Under each rotor of a small flying toy, a motor sits in a cup that is open at the bottom. This part closes the cup, and the toy stands on it. Heights are from the cup's foot, up positive.

- Cup: 8.8 mm outside and 7.5 mm inside at the foot. Two opposite barbs, 1.8 mm wide and 9.8 mm across their tips, have flat upper faces at 1.9 mm.
- An arm of the frame starts at 4.2 mm.
- Motor: 7 mm can, pushed up against a stop, with its underside at 1.2 mm (±0.1).
- Two 0.65 mm leads leave the underside and climb a slot in the cup, 90° from the barbs.
- A tube elsewhere on the toy hangs to -1.0 mm and must stay off the table.
- Loads: 7.5 N standing under a leaning hand; hard landings, which should bypass the motor; up to about 116 N once, when the propeller is pressed on the shaft.
- Fitted by hand without tools. 400,000 a year.

The cap has to spring over barbs and then serve as a foot, which suits polypropylene. It is injection moulded.

It is a cup 10.5 mm across and 5.4 mm high with a 0.7 mm floor. The floor lies at -1.8 mm, which lifts the hanging tube 0.8 mm off the table. The rim ends 0.6 mm under the arm. Two windows catch the barbs with 0.25 mm of play, so the snap still closes if both mouldings are slightly off. The windows run out through the floor, so the mould needs no slides.

A ledge meets the cup's foot and carries landings past the motor. Two ribs end 0.05 mm under a nominal can and back it while the propeller is pressed on. Their tops measure 4.1 mm² together, so 116 N gives 28 MPa, close to the yield of PP; this needs a test. A can at the long limit touches the ribs first. The ledge is broken, and the ribs stand 3 mm apart, to let the leads through.

The model, in FreeCAD:

```python
"""Motor cap.

Here z = 0 is the cap's underside, on the table; the cup's foot, from which the brief measures, is at z = 1.8.
"""

import FreeCAD as App
import Part
from FreeCAD import Vector
from math import radians, sin, tan

WALL = 0.7
DRAFT = tan(radians(1))
CHANNEL_WIDTH = 1.5
MOTOR_LENGTH = 16
MOTOR_BASE = 3
MOTOR_TOP = MOTOR_BASE + MOTOR_LENGTH
CUP_FOOT = 1.8
BARB_TOP = 3.7
CAP_R, CAP_BORE, CAP_HEIGHT, CAP_WINDOW = 5.25, 4.53, 5.4, 2.4
CAP_LEDGE, MOTOR_ROOM = 3.6, MOTOR_LENGTH + 0.05  # from the cup's lip to the cap's ribs, for a can of 16 +-0.1 mm
CATCH_PLAY = 0.25  # lets a snap pass its catch when both mouldings are 0.1 off


def outline(points):
    """A closed face in the XZ plane through (x, z) or (x, z, corner radius)."""
    corners = [Vector(p[0], 0, p[1]) for p in points]
    bends = []
    for i, (a, b, *radius) in enumerate(points):
        corner = corners[i]
        if radius:
            r = radius[0]
            back = (corners[i - 1] - corner).normalize()
            ahead = (corners[(i + 1) % len(corners)] - corner).normalize()
            half_angle = back.getAngle(ahead) / 2
            reach = r / tan(half_angle)
            middle = corner + (back + ahead).normalize() * (r / sin(half_angle) - r)
            bends.append((corner + back * reach, middle, corner + ahead * reach))
        else:
            bends.append((corner, None, corner))
    edges = []
    for i, (start, middle, end) in enumerate(bends):
        edges.append(Part.LineSegment(bends[i - 1][2], start).toShape())
        if middle is not None:
            edges.append(Part.Arc(start, middle, end).toShape())
    return Part.Face(Part.Wire(edges))


def outward(solid):
    """The solid with its faces pointing outward."""
    if solid.Volume < 0:
        solid.reverse()
    return solid


def turned(points):
    """A solid about z from (r, z) points."""
    return outward(outline(points).revolve(Vector(0, 0, 0), Vector(0, 0, 1), 360))


def block(x0, x1, y0, y1, z0, z1, slope=DRAFT):
    """A block that has the given sides at z0 and tapers toward z1."""
    lean = slope * abs(z1 - z0)
    wires = []
    for z, inset in ((z0, 0), (z1, lean)):
        wires.append(Part.makePolygon([
            Vector(x0 + inset, y0 + inset, z),
            Vector(x1 - inset, y0 + inset, z),
            Vector(x1 - inset, y1 - inset, z),
            Vector(x0 + inset, y1 - inset, z),
            Vector(x0 + inset, y0 + inset, z),
        ]))
    return Part.makeLoft(wires, True, True)


def slab(points, half):
    """An outline drawn out by half to each side of its plane."""
    face = outline(points).translated(Vector(0, -half, 0))
    return outward(face.extrude(Vector(0, 2 * half, 0)))


def make_motor_cap():
    cap = turned([(0, 0), (CAP_R - 0.1, 0, 1.5), (CAP_R, CAP_HEIGHT), (CAP_BORE + 0.2, CAP_HEIGHT), (CAP_BORE, CAP_HEIGHT - 0.3), (CAP_BORE - 0.08, WALL, 0.75), (0, WALL)])
    # A ledge under the cup's foot takes the landings past the motor; it is broken where the leads pass
    ledge = turned([(CAP_LEDGE - 0.05, WALL / 2), (CAP_LEDGE + 0.5, WALL / 2), (CAP_BORE + 0.2, CUP_FOOT - 0.6), (CAP_BORE + 0.2, CUP_FOOT), (CAP_LEDGE, CUP_FOOT)])
    ledge = ledge.cut(block(-CAP_R, CAP_R, -CHANNEL_WIDTH / 2, CHANNEL_WIDTH / 2, 0, CAP_HEIGHT, -2 * DRAFT))
    cap = cap.fuse(ledge).removeSplitter()
    rib = block(1.5, 2.3, -1.5, 1.5, WALL / 2, MOTOR_TOP - MOTOR_ROOM)  # keeps the motor up at the lip as its propeller is pressed on and in landings
    window = cap_window()
    for angle in (90, 270):
        cap = cap.fuse(rib.rotated(Vector(0, 0, 0), Vector(0, 0, 1), angle)).removeSplitter()
        cap = cap.cut(window.rotated(Vector(0, 0, 0), Vector(0, 0, 1), angle))
    return cap.removeSplitter()


def cap_window():
    top = BARB_TOP + CATCH_PLAY
    opening = slab([(CAP_BORE - 0.85, -1), (CAP_R + 1, -1), (CAP_R + 1, top), (CAP_BORE - 0.4, top)], CAP_WINDOW)
    return opening.common(block(0, CAP_R + 2, -CAP_WINDOW / 2 - 0.2, CAP_WINDOW / 2 + 0.2, -1, BARB_TOP + 1, 3 * DRAFT))


result = make_motor_cap()
Part.show(result)
```
